A small laser scanner looks out at the front of a driverless vehicle. It must be fitted from below and then levelled, because its beam runs parallel to the floor for several metres. Design the carrier that holds it.

Take the scanner's axis as datum. The scanner's base is 50 x 46 and it weighs 0.14 kg. Two M4 screws, 31 to the left and right, hold it from above. It goes up through an opening in the vehicle's 5 mm steel base plate, 82 wide and 48 deep, which is open toward the front. That plate has M4 threads 53 to the left and right. Its underside is 30 above the floor, and nothing may hang lower than 20.

The fitter works from underneath with hex keys. One per vehicle, 300 a year.

The scanner needs a carrier that closes from below and can be tilted, so I use a flat plate on three set screws. It is 144 x 46 with R8 corners, laser cut from 4 mm 6061-T6, then tapped and countersunk.

At 144 wide it overlaps the 82 mm opening by 31 on each side, room for the fixing and levelling screws. Three M4 threads, two at one end and one at the other, take set screws that push against the base plate. Three points can't rock. They stand 128 apart across the vehicle, so 1 mm of screw tilts the scanner 0.45 degrees. Lengthwise the base is only 24, so that adjustment is coarser.

Two countersunk screws at 53 pull the plate up against the set screws, with their heads flush. With a 1 mm gap for levelling, the underside is 25 above the floor. Four millimetres gives M4 over five turns.

The part in FreeCAD (millimetres):

```python
"""Scanner plate, drawn upside down: the countersunk face, on top here, is its underside in the vehicle. The origin is on the scanner's axis."""

import FreeCAD as App
import Part
from FreeCAD import Vector

LENGTH = 900
STOUT = 4
CLEAR = {3: 3.4, 4: 4.5, 5: 5.5, 6: 6.6, 8: 9, 10: 11}
SUNK_HEAD = 2.24  # ISO 10642: head over thread diameter
SIDES = (1, -1)


def both_ways(*points):
    """Each point with its mirror images in x and y."""
    return list(dict.fromkeys((sx * x, sy * y) for x, y in points for sx in SIDES for sy in SIDES))


SCANNER_SCREWS = both_ways((31, 0))
SCANNER_PLATE = (144, 46)
SCANNER_LEVELS, SCANNER_HOLDS = [(-64, 12), (-64, -12), (64, 0)], both_ways((53, 0))


def holes(shape, d, points):
    for x, y in points:
        shape = shape.cut(Part.makeCylinder(d / 2, 2 * LENGTH, Vector(x, y, -LENGTH)))
    return shape


def chamfer_bore(shape, d, z, size, points):
    """A 90 degree countersink or lead-in on a bore of diameter d, at the face z."""
    for x, y in points:
        shape = shape.cut(Part.makeCone(d / 2 + size, d / 2, size, Vector(x, y, z), Vector(0, 0, -1)))
    return shape


def sunk_holes(shape, m, z, points):
    shape = holes(shape, CLEAR[m], points)
    return chamfer_bore(shape, CLEAR[m], z, (SUNK_HEAD * m - CLEAR[m]) / 2, points)


def flat_plate(w, l, r, t, *hole_sets):
    """A cut plate with sets of (diameter, points)."""
    plate = Part.makeBox(w, l, t, Vector(-w / 2, -l / 2, 0))
    corners = [e for e in plate.Edges if abs(e.CenterOfMass.z - t / 2) < 1e-6]
    plate = plate.makeFillet(r, corners)
    for d, points in hole_sets:
        plate = holes(plate, d, points)
    return plate


plate = flat_plate(*SCANNER_PLATE, 8, STOUT, (4, SCANNER_LEVELS + SCANNER_SCREWS))
plate = sunk_holes(plate, 4, STOUT, SCANNER_HOLDS)

result = plate
Part.show(result)
```
